Design the vessel of a disposable 50 mL centrifuge tube. Heights are from its lowest point.

The rim, at 113.5 mm, stops on the cap's ceiling. The skirt ends at 103 mm, where its bore is 32.5 mm, narrowing upward 1° a side. Inside are two right-hand ridges 180° apart, 6.4 mm lead, 280° long, 2 mm wide at the root, 30° flanks, crests at 30.9 mm. Closed, their centrelines climb from 104.1 to 109.1 mm. The cap's plug is 28.3 mm across at 113 mm and needs 0.3 mm of interference.

Below the cap it enters 29.8 mm blocks and a 75° conical rotor seat, 15 mm deep. At 12,000 × g the rotor's cavity backs the wall above the seat as well as the cone.

Expect 95 kPa inside, −80 to 80 °C, ethanol and gamma rays. Users must see the sample and read 5 to 50 mL in 2.5 mL steps. 20 million a year.

The rotor's seat and the cavity above it carry the spin load, so the wall need only hold 95 kPa and mould well. It is 1.0 mm, in clear medical polypropylene, injection moulded from the tip.

The cone is 37.5° a side with a 5 mm tip radius, and ends 14.8 mm up. The body then widens from 27.7 to 29.3 mm. That is mould draft, and clears the 29.8 mm block.

The bore widens up to 28 mm at the rim, so one pin draws out. This gives the plug its 0.3 mm of interference, and an R0.5 edge leads it in.

The neck is 30.4 mm, 0.25 mm a side inside the cap's crests. Its two ridges reach 32.0 mm. They sit 1.4 mm above the cap's, centre to centre, so the flanks bear when the rim stops.

Nineteen grooves 0.08 mm deep, placed from the inside volume, take the ink. They leave the cavity only if the pin draws first and the wall shrinks.

The part in CadQuery (millimetres):

```python
"""Tube."""

from math import cos, pi, radians, sin, tan
import cadquery as cq

LENGTH = 113.5
WALL = 1.0
BODY_D, SHOULDER_D = 29.3, 27.7
CONE_ANGLE = 37.5  # a side
TIP_R, SHOULDER_R, RIM_R = 5, 2.5, 0.25
NECK_D, BORE_D, NECK_H = 30.4, 28, 9
BORE_DRAFT = 0.5
MOUTH_R = 0.5  # lead-in at the mouth
STEP_H, STEP_R = 1.5, 2  # from the neck down to the body
MARKS_ML = [5 + 2.5 * k for k in range(19)]
TICK_W, TICK_V, TICK_R = 0.35, 0.1, 0.15  # a V with a round root, a third as deep as the wall shrinks inward off its pin
LONG_TICK, SHORT_TICK = 60, 50  # degrees of arc
STARTS, PITCH = 2, 3.2
RIDGE_ARC, FADE_ARC, RIDGE_PHASE = 280, 20, -45
RIDGE_W, RIDGE_H, FLANK_ANGLE, CREST_R = 2.0, 0.8, 30, 0.25
RIDGE_DROP = 3  # from the rim to the upper end of the neck's ridge
CONE, FLANK = radians(CONE_ANGLE), tan(radians(FLANK_ANGLE))
CONE_H = (SHOULDER_D / 2 - TIP_R * cos(CONE)) / tan(CONE) + TIP_R * (1 - sin(CONE))
NECK_Z = LENGTH - NECK_H
BODY_Z = NECK_Z - STEP_H
TAPER = (BODY_D - SHOULDER_D) / 2 / (BODY_Z - CONE_H)
LEAD = STARTS * PITCH
NECK_RIDGE_Z = LENGTH - RIDGE_DROP - LEAD * RIDGE_ARC / 360


def body_r(z):
    return SHOULDER_D / 2 + TAPER * (z - CONE_H)


def shoulder(inset):
    """Radius and height of the corner between cone and body, so far inside the outer face."""
    z = CONE_H + inset * tan(CONE / 2)
    return body_r(z) - inset, z


def level(ml):
    """Height of so many millilitres: the inside cone, then the tapered bore."""
    r, z = shoulder(WALL)
    in_bore = 1000 * ml - pi * r**3 / (3 * tan(CONE))
    return z + ((r**3 + 3 * TAPER * in_bore / pi) ** (1 / 3) - r) / TAPER


def tube_section(inset, mouth_d, draft=0):
    """Half of the tube's outer form (inset 0) or of the room in it (inset by the wall)."""
    tip_r = TIP_R - inset
    tangent = (tip_r * cos(CONE), TIP_R - tip_r * sin(CONE))
    half_turn = (pi / 2 - CONE) / 2
    middle = (tip_r * sin(half_turn), TIP_R - tip_r * cos(half_turn))
    step = [(BODY_D / 2 - inset, BODY_Z), (mouth_d / 2 - NECK_H * tan(radians(draft)), NECK_Z)]
    outline = (
        cq.Workplane("XY")
        .moveTo(0, inset)
        .threePointArc(middle, tangent)
        .lineTo(*shoulder(inset))
        .lineTo(*step[0])
        .lineTo(*step[1])
        .lineTo(mouth_d / 2, LENGTH)
        .lineTo(0, LENGTH)
        .close()
    )
    half = cq.Sketch().face(outline.val())
    for corner, radius in [(shoulder(inset), SHOULDER_R - inset), (step[0], STEP_R), (step[1], STEP_R)]:
        half = half.vertices(cq.selectors.NearestToPointSelector(corner)).fillet(radius).reset()
    return half


def thread(root_d, z):
    """Rounded ridges that climb from z on a wall of root_d and stand outward."""
    foot = 0.15  # buried in the wall
    base, crest = RIDGE_W / 2 + foot * FLANK, RIDGE_W / 2 - RIDGE_H * FLANK
    section = cq.Wire.makePolygon(
        [
            cq.Vector(-foot, 0, -base),
            cq.Vector(RIDGE_H, 0, -crest),
            cq.Vector(RIDGE_H, 0, crest),
            cq.Vector(-foot, 0, base),
        ],
        close=True,
    )
    section = section.fillet2D(CREST_R, [v for v in section.Vertices() if v.Center().x > 0])
    origin, up = cq.Vector(0, 0, 0), cq.Vector(0, 0, 1)
    sections = []
    for angle in range(0, RIDGE_ARC + 1, 5):
        # Toward each end the ridge dwindles until it lies within the wall
        fade = max(0, 1 - min(angle, RIDGE_ARC - angle) / FADE_ARC) ** 2
        place = cq.Vector(root_d / 2 - 2 * foot * fade, 0, z + LEAD * angle / 360)
        sections.append(section.scale(1 - 0.7 * fade).translate(place).rotate(origin, up, angle))
    ridge = cq.Solid.makeLoft(sections)
    return cq.Workplane("XY").newObject(
        [ridge.rotate(origin, up, RIDGE_PHASE + 360 * k / STARTS) for k in range(STARTS)]
    )


def turned(sketch, arc=360):
    return cq.Workplane("XZ").placeSketch(sketch).revolve(arc, (0, 0, 0), (0, 1, 0))


tick = (
    cq.Sketch()
    .polygon([(-TICK_V, 0), (TICK_V, -TICK_W), (TICK_V, TICK_W), (-TICK_V, 0)])
    .vertices("<X")
    .fillet(TICK_R)
    .reset()
)
tube = (
    turned(tube_section(0, NECK_D))
    .union(thread(NECK_D, NECK_RIDGE_Z))
    .cut(turned(tube_section(WALL, BORE_D, BORE_DRAFT)))
)
tube = tube.faces(">Z").edges(cq.selectors.RadiusNthSelector(0)).fillet(MOUTH_R)
tube = tube.faces(">Z").edges(cq.selectors.RadiusNthSelector(-1)).fillet(RIM_R)
# Scale lines, the longer ones at each 5 mL
for ml in MARKS_ML:
    mark = tick.moved(cq.Location(cq.Vector(body_r(level(ml)), level(ml), 0)))
    tube = tube.cut(turned(mark, SHORT_TICK if ml % 5 else LONG_TICK))

result = tube
```
